At the open front of a robot gear, this part clamps the output bearing's outer ring and holds the seal that keeps grease in; 1,200 are needed a year. With zero at the output face, where the driven link sweeps past, the bearing (50 × 80, its inner ring Ø63.8 outside) starts at 8 mm and the Ø98 gear case at 7 mm, and the case's Ø80 bearing seat is open to the front. Eight M4 screws on Ø88 run through part and case into the housing, a 55 × 63 × 5 mm lip seal runs on the Ø55 hub, and the bearing passes a tilting moment of 32 N m at rest.

One turned C45 ring does both jobs. Seal seat and spigot are cut in the same chucking, so the lip runs true to the bearing.

The ring's front stands at 0.8 mm, clear of the link. A lip 1 mm thick with a Ø60 bore stops the seal, whose Ø63 seat lies behind it. The spigot, Ø79.97, centres in the case's bearing seat and presses on the outer ring. Its Ø67 bore keeps it 1.6 mm away from the inner ring, which turns.

The flange ends at 6.7 mm, and the case begins at 7. This 0.3 mm gap makes sure that the screws squeeze the bearing before the flange can touch the case.

The flange is Ø98, like the case, and 5.9 mm thick. The M4 heads sink 4.1 mm into it, so nothing stands out toward the moving link, and 1.8 mm of metal is left under them.

CAD program (OpenSCAD, mm):

```openscad
// Bearing ring 20.

$fn = 192;
eps = 0.01;

clear = 4.5;      // M4 clearance
head = 7;         // M4 cap screw head
easy = -0.03;
clamp_gap = 0.3;  // stays open behind a bearing's clamp rings, so that they also grip a bearing that is 0.12 narrow

bearing_d = 50;
bearing_od = 80;
bearing_z = 8;
seal_od = 63;
seal_w = 5;
ring_z = 0.8;
flange = 98;
bolt = 4;
bolt_pcd = 88;
bolt_n = 8;
edge = 0.3;

seal_end = ring_z + 1 + seal_w;
face = bearing_z - 1 - clamp_gap;

// Clearance holes with counterbores for cap screws.
module sunk(sink, thickness) {
    translate([0, 0, -eps]) {
        cylinder(d = clear, h = thickness + 2 * eps);
        cylinder(d = head + 0.5, h = sink + eps);
    }
}

// (r, z) along the outside and back along the bore, with a lead-in on every outer corner.
module profile() {
    r_flange = flange / 2;
    r_spigot = (bearing_od + easy) / 2;
    r_lip = (seal_od - 3) / 2;
    r_seal = seal_od / 2;
    r_relief = (floor((bearing_d + bearing_od) / 2) + 2) / 2;

    polygon([
        // outside
        [r_flange - edge, ring_z],
        [r_flange, ring_z + edge],
        [r_flange, face - edge],
        [r_flange - edge, face],
        [r_spigot, face],
        [r_spigot, bearing_z - edge],
        [r_spigot - edge, bearing_z],
        // bore
        [r_relief + edge, bearing_z],
        [r_relief, bearing_z - edge],
        [r_relief, seal_end],
        [r_seal + edge, seal_end],
        [r_seal, seal_end - edge],
        [r_seal, ring_z + 1],
        [r_lip + edge, ring_z + 1],
        [r_lip, ring_z + 1 - edge],
        [r_lip, ring_z + edge],
        [r_lip + edge, ring_z]
    ]);
}

difference() {
    rotate_extrude() profile();

    // mounting screws
    for (k = [0 : bolt_n - 1])
        rotate([0, 0, 180 / bolt_n + 360 * k / bolt_n])
            translate([bolt_pcd / 2, 0, ring_z])
                sunk(bolt + 0.1, face - ring_z);
}
```
